In a flooded outrunner motor this part joins the magnet ring, the shaft and the propeller; 120 a year. Axial distances run aft from the rear face of the rear bearing. The bearing's inner ring is 6 mm in the bore and 8.2 mm outside, and must take 57 N of forward thrust from this part without its outer ring being touched. The magnet ring has a 45 mm bore, is 48 mm outside and ends at 4 mm. The stator's windings end 1 mm ahead of the datum, and the bearing's tube, 17 mm across, ends at it. The propeller's cup-shaped hub sits at 7 mm, with two M3 screws 14 mm to either side of the axis and four 6 mm water holes on a 15 mm radius, at 45 degrees to the screws. The motor gives 0.95 N·m at peak, and water must pass through to cool it.

Bearing, magnet ring and propeller must run true to one axis, so I turn the plate from 6061-T6 bar and anodise it against the water.

Torque goes straight from magnet ring to propeller, and the shaft carries none. The ring is glued onto a 44.94 mm step and stops against a 48 mm flange: 0.95 / 0.0225 = 42 N over about 350 mm², or 0.12 MPa. The two propeller screws take 0.95 / (2 x 0.014) = 34 N each, in threads cut into the plate.

The 6 mm bore is a press fit for the shaft. Round it, a nose 8 mm across stands 0.9 mm ahead of the plate and meets only the bearing's inner ring: 57 N on 22 mm² is 2.6 MPa. The nose is drawn 0.1 mm short of the ring, as end play; once thrust has closed that, the rest of the face stays 0.9 mm clear of the tube and 1.9 mm clear of the windings.

Four 6 mm holes on a 15 mm radius let water through. They sit at 45 degrees to the screws.

The model, in CadQuery:

```python
"""Rotor plate. z runs aft along the shaft; the rear face of the rear bearing lies at z = 35."""

import cadquery as cq

CAN_D = 48
PROP_SCREW_R = 14
FLUSH_R = 15
ROTOR_PLATE = [(3, 35.1), (4, 35.1), (4, 36), (22, 36), (22.47, 36.5), (22.47, 39), (CAN_D / 2, 39), (CAN_D / 2, 41.5), (23.5, 42), (3, 42)]
SIDES = (1, -1)  # the propeller screws lie to either side of the axis


plate = (
    cq.Workplane("XZ")
    .polyline(ROTOR_PLATE)
    .close()
    .revolve(360, (0, 0, 0), (0, 1, 0))
    .faces(">Z")
    .workplane(origin=(0, 0, 0))
    .pushPoints([(side * PROP_SCREW_R, 0) for side in SIDES])
    .hole(3)
    .faces(">Z")
    .workplane(origin=(0, 0, 0))
    .polarArray(FLUSH_R, 45, 360, 4)
    .hole(6)
)

result = plate
```
